A folding drone blade swings on this part, which at 3,000 rpm takes 6.8 kN of outward pull and up to 73 N m of flap moment from the blade. From the hub's foot upward it passes a pocket 14.5 x 10.2 mm and 3.8 mm deep, an 8 mm bore up to 10.5 mm with a 0.5 mm chamfer at the pocket's floor, a blade sleeve of 8 mm bore from 13.7 to 27.3 mm, and an 8 mm bore in a bridge from 30.5 to 36.5 mm; above that come a 1.6 mm washer, two disc springs pressed to 1.5 mm that must squeeze the stack with 660 N, and an M6 locknut 7 mm high. It must not turn when the nut is set or the blade folded, a flat lid closes the pocket from below, and 3,200 are needed a year for use in spray.

Bending governs. Half the pull plus the flap couple puts 6.2 kN on one end. The lower end has the longer lever to the sleeve, 6.5 mm, which gives 40 N m, or over 800 MPa in a 7.96 mm shank. Stainless 420, turned, hardened to 46 HRC and ground, yields at around 1,200 MPa. Fatigue still has to be tested.

The shank's 0.04 mm of play lets the blade fold. It ends 0.8 mm below the bridge's top, so the washer presses on the bridge and never on the shank's shoulder.

The head is 13 mm across and 3.5 mm thick, with flats 10 mm apart that lock in the pocket. A 0.5 mm fillet eases the stress under it. The M6 thread has only the squeeze to carry in normal use; 660 N on the 4.6 mm relief is 40 MPa. At 43.7 mm under the head, the bolt passes right through the nut.

The part in FreeCAD (millimetres):

```python
"""Pivot bolt. z = 0 is the head's face that bears on the pocket's floor, 3.8 mm above the hub's foot; the thread points up."""

import math
import FreeCAD as App
import Part
from FreeCAD import Vector

LEAD_IN = 0.4
EYE_TOP = 10.5
WASHER_T = 3
ROOT_T = 14
BRIDGE_FOOT = EYE_TOP + 2 * WASHER_T + ROOT_T
BRIDGE_T = 6
BOLT_D, BOLT_PLAY, BOLT_HEAD_D, BOLT_FLATS, BOLT_HEAD_T, BOLT_THREAD, BOLT_PROUD = 8, 0.04, 13, 10, 3.5, 6, 11
BOLT_SEAT = 3.8
BOLT_SHANK = BRIDGE_FOOT + BRIDGE_T - BOLT_SEAT - 0.8
BOLT_L = BRIDGE_FOOT + BRIDGE_T + BOLT_PROUD - BOLT_SEAT
BOLT_RELIEF_D, BOLT_RELIEF_L, BOLT_CENTRE_D, BOLT_FILLET = 4.6, 2, 2.5, 0.5


def turned(points):
    """The solid that a half section (r, z) sweeps about z."""
    outline = [Vector(0, r, z) for r, z in points]
    face = Part.Face(Part.makePolygon(outline + outline[:1]))
    return face.revolve(Vector(0, 0, 0), Vector(0, 0, 1), 360)


r, thread, relief = (BOLT_D - BOLT_PLAY) / 2, BOLT_THREAD / 2, BOLT_RELIEF_D / 2
bolt = turned([(0, -BOLT_HEAD_T), (BOLT_HEAD_D / 2, -BOLT_HEAD_T), (BOLT_HEAD_D / 2, 0), (r, 0), (r, BOLT_SHANK - LEAD_IN), (r - LEAD_IN, BOLT_SHANK),
               (relief, BOLT_SHANK), (relief, BOLT_SHANK + BOLT_RELIEF_L), (thread, BOLT_SHANK + BOLT_RELIEF_L), (thread, BOLT_L - 0.7), (thread - 0.7, BOLT_L),
               (BOLT_CENTRE_D / 2, BOLT_L), (0, BOLT_L - BOLT_CENTRE_D / 2 / math.tan(math.radians(30)))])
neck = [e for e in bolt.Edges
        if isinstance(e.Curve, Part.Circle) and abs(e.Curve.Center.z) < 1e-4 and abs(e.Curve.Radius - r) < 1e-4]
bolt = bolt.makeFillet(BOLT_FILLET, neck)
flats = Part.makeBox(2 * BOLT_HEAD_D, BOLT_FLATS, 2 * BOLT_L, Vector(-BOLT_HEAD_D, -BOLT_FLATS / 2, -BOLT_L))

result = bolt.common(flats)
Part.show(result)
```
